A chiller door's magnetic gasket has to come out by hand for cleaning and snap back in. This piece holds it along the top or bottom of the door. Each door has two, so 3,000 a year.

Datum: middle of the groove in the door's inner face; depth counts into the door, in mm.

- The groove is 12 wide, between the warm outer steel and the cold inner steel. Metal must not bridge it.
- Liquid foam resin rises behind and must not leak out. It then sets round the piece. The door leaves 36 of depth.
- The gasket's base is 26 wide and rests 1 above the door's face.
- Its dart has a neck 3 wide, then a barb 4.8 wide that starts 1 below the face; the tip is 5 below.
- At the corners the grooves' centre lines meet at right angles, 646 apart.
- The dart must hold when the magnet is pulled off its steel face.
- -35 to +40 °C, wet, cleaners.

Plastic is needed between warm and cold steel, and one constant section serves the whole length, so I choose extruded PVC. It resists cleaners and bonds to the foam.

The section is a box 10 mm wide and 8 mm deep, with flanges that spread to 24 mm. The box leaves 1 mm on each side in the groove. The flanges, 1 mm thick, lap the steel by 6 mm on each side, or 5 mm with the box pushed over. They close the groove to the resin and set the gasket's base at its height. The rising resin pushes them off the steel, so the foaming jig must press them down until it has set.

The mouth is 3.2 mm wide between two lips 2 mm thick. The neck fits with 0.2 mm of play, and the barb hooks 0.8 mm behind each lip. That is little enough to snap past by hand. The cavity, 7 mm wide and 5.5 mm deep, lets the barb open and leaves 1.5 mm under its tip.

Walls of 1 to 2 mm extrude evenly. Both ends are sawn at 45 degrees, so the gasket's slot runs on round the corners. The sawn faces only butt together, and resin that seeps into the cavity would keep the dart out. So I have each joint taped from behind, when the four pieces lie on the inner steel and before they go into the door for the pour. The tape covers the back and both sides of the box, and runs out onto the outer flanges and the inner steel, which shuts the flanges' joints too. It is polyester, less than 0.1 mm thick, so it fits in the 1 mm beside the box; foil tape could bridge the groove with metal. The model still lacks the jig that presses the flanges down.

CAD program (FreeCAD, mm):

```python
"""Retainer rail. The origin is the middle of the groove, level with the door's inner face; x runs along the groove, y toward the door's edge and z out of the door, so depths are negative."""

import FreeCAD as App
import Part
from FreeCAD import Vector

OPEN_X = 310
SEAL_U = 13
SEAL_X = OPEN_X + SEAL_U


def both_sides(half):
    """A symmetric outline from its right half."""
    return half + [(-u, v) for u, v in reversed(half)]


RETAINER = both_sides([(3.5, -6.5), (3.5, -1), (1.6, -1), (1.6, 1), (12, 1), (12, 0), (5, 0), (5, -8)])
half = SEAL_X

# The mitred joints are closed with polyester tape from behind before the pour; the tape is left out
points = [Vector(x, y, -30) for x, y in both_sides([(half - 30, -30), (half + 30, 30)])]
mitre = Part.Face(Part.makePolygon(points + points[:1])).extrude(Vector(0, 0, 60))

points = [Vector(-(half + 30), y, z) for y, z in RETAINER]
bar = Part.Face(Part.makePolygon(points + points[:1])).extrude(Vector(2 * (half + 30), 0, 0))
bar = bar.common(mitre)

result = bar
Part.show(result)
```
